A pool cleaner's hollow carrying handle is closed from below by this piece, on which the fingers pull with up to 70 N. Taking the crown of the seam as datum, the seam follows a curve that would fall 58 mm and tuck in 19.5 mm toward the cleaner's middle at 80 mm to either side, but both ends stop on the sloping dome, about 72 mm out and 43 mm down; the upper shell is half of a round section of 8.6 mm radius at the crown and 9.8 mm at 80 mm, with a 2.3 mm wall whose inner half is rebated 1.25 mm deep. The handle must flood, through a 3 mm hole in the dome under each of its feet, and lose its air under water; 80,000 are needed a year.

Fingers pull this piece upward, into the upper shell, so the joint can work in compression. I mould it in ABS as the lower half of the same round section, with the same 2.3 mm wall, so the skin runs on smoothly at the seam.

The inner half of its rim stands up 1.2 mm into the rebate, with 0.05 mm left for cement. The lap locates the two shells, and the outer halves of their rims, which meet without a gap, take the load; the cement only keeps them together.

Both ends are cut to the dome's slope, so the piece is shut in between dome and upper shell. Air collects at the crown, so a notch 6 mm long and 0.8 mm deep goes through the rim there, on the side toward the middle of the cleaner. Only a small bubble above the seam stays.

The open channel draws straight from the mould without slides.

CAD program (CadQuery, mm):

```python
"""Handle liner. It is shut in between the upper shell and the dome, and the fingers press its rim against the upper shell's: the cement carries no load.

The origin is at the cleaner's middle on the pool floor, z up; the crown of the seam lies at x = 105.5, y = 0, z = 142.
"""

import math
import cadquery as cq

HALF_LENGTH = 185
RIM_Z, SKIRT_Z, DECK_Z, SKIRT_LEAN = 53, 65.5, 117.5, 10
DECK_R = 77
CROWN = 2
PANEL_STEP = 1
HANDLE_X, HANDLE_Z, HANDLE_SPAN = 105.5, 142, 80
HANDLE_TUCK, HANDLE_FALL = (11, 8.5), (33.5, 24.5)  # square and fourth-power terms of the arch
HANDLE_R, HANDLE_SWELL, HANDLE_WALL, HANDLE_LAP = 8.6, 1.2, 2.3, 1.2
CEMENT_GAP = 0.05  # in the lap between the two shells
HANDLE_VENT = (6, 0.8)


def lean(height, angle):
    return height * math.tan(math.radians(angle))


def slope_z(r, r0, z0, r1, crown):
    t = (r - r0) / (r1 - r0)
    return z0 + (SKIRT_Z - z0) * t + 4 * crown * t * (1 - t)


def band_z(r):
    return slope_z(r, DECK_R, DECK_Z, HALF_LENGTH - lean(SKIRT_Z - RIM_Z, SKIRT_LEAN), CROWN)


def under_band():
    """All that lies under the dome's slope where the handle stands."""
    arc = [(r, band_z(r) - PANEL_STEP) for r in (60, 135, 210)]
    return (
        cq.Workplane("XZ")
        .moveTo(*arc[0])
        .threePointArc(arc[1], arc[2])
        .lineTo(arc[2][0], 30)
        .lineTo(0, 30)
        .lineTo(0, arc[0][1])
        .close()
        .revolve(360, (0, 0, 0), (0, 1, 0))
    )


def arch(y):
    """Middle (x, z), stretch (wide, high) and radius of the handle, cut across at y."""
    u = y / HANDLE_SPAN
    place = [start - a * u**2 - b * u**4 for start, (a, b) in ((HANDLE_X, HANDLE_TUCK), (HANDLE_Z, HANDLE_FALL))]
    stretch = [math.hypot(1, (2 * a * u + 4 * b * u**3) / HANDLE_SPAN) for a, b in (HANDLE_TUCK, HANDLE_FALL)]
    return place, stretch, HANDLE_R + HANDLE_SWELL * u**2


HANDLE_ROWS = range(-90, 91, 10)


def half_round(y, inset):
    """The half of the handle's section below the seam, inset from its skin."""
    (x, z), (wide, high), r = arch(y)
    r -= inset
    angles = [math.pi * k / 8 for k in range(9)]
    points = [cq.Vector(x + wide * r * math.cos(a), y, z - high * r * math.sin(a)) for a in angles]
    ways = [
        cq.Vector(-wide * math.sin(a), 0, -high * math.cos(a)) * (r * math.pi / 8)
        for a in (angles[0], angles[-1])
    ]
    return cq.Edge.makeSpline(points, tangents=ways, parameters=list(range(9)), scale=False)


def handle_shell():
    """The lower shell. The inner half of its rim stands up into the upper one."""
    sections = []
    for y in HANDLE_ROWS:
        (x, z), (wide, high), r = arch(y)
        top = z + high * HANDLE_LAP
        skin, inside = half_round(y, 0), half_round(y, HANDLE_WALL)
        edges = [skin, inside]
        for outer, inner, s in (
            (skin.startPoint(), inside.startPoint(), 1),
            (skin.endPoint(), inside.endPoint(), -1),
        ):
            step = x + s * wide * (r - HANDLE_WALL / 2 - CEMENT_GAP / 2)
            corners = [
                outer,
                cq.Vector(step, y, z),
                cq.Vector(step - s * 0.05, y, top),
                cq.Vector(inner.x + s * 0.05, y, top),
                inner,
            ]
            edges += [cq.Edge.makeLine(a, b) for a, b in zip(corners, corners[1:])]
        sections.append(cq.Wire.assembleEdges(edges))
    return cq.Workplane(obj=cq.Solid.makeLoft(sections))


def handle_vent():
    """A notch through the lower shell's rim, at the crown, on the side toward the cleaner's middle."""
    (length, depth), x = HANDLE_VENT, HANDLE_X - HANDLE_R + HANDLE_WALL / 2
    top = 2 * HANDLE_LAP
    half = length / 2
    half_top = half + lean(top + depth, 5)
    return (
        cq.Workplane("YZ", origin=(x, 0, HANDLE_Z))
        .polyline([(-half, -depth), (half, -depth), (half_top, top), (-half_top, top)])
        .close()
        .extrude(HANDLE_WALL, both=True)
    )


result = handle_shell().cut(under_band()).cut(handle_vent())
```
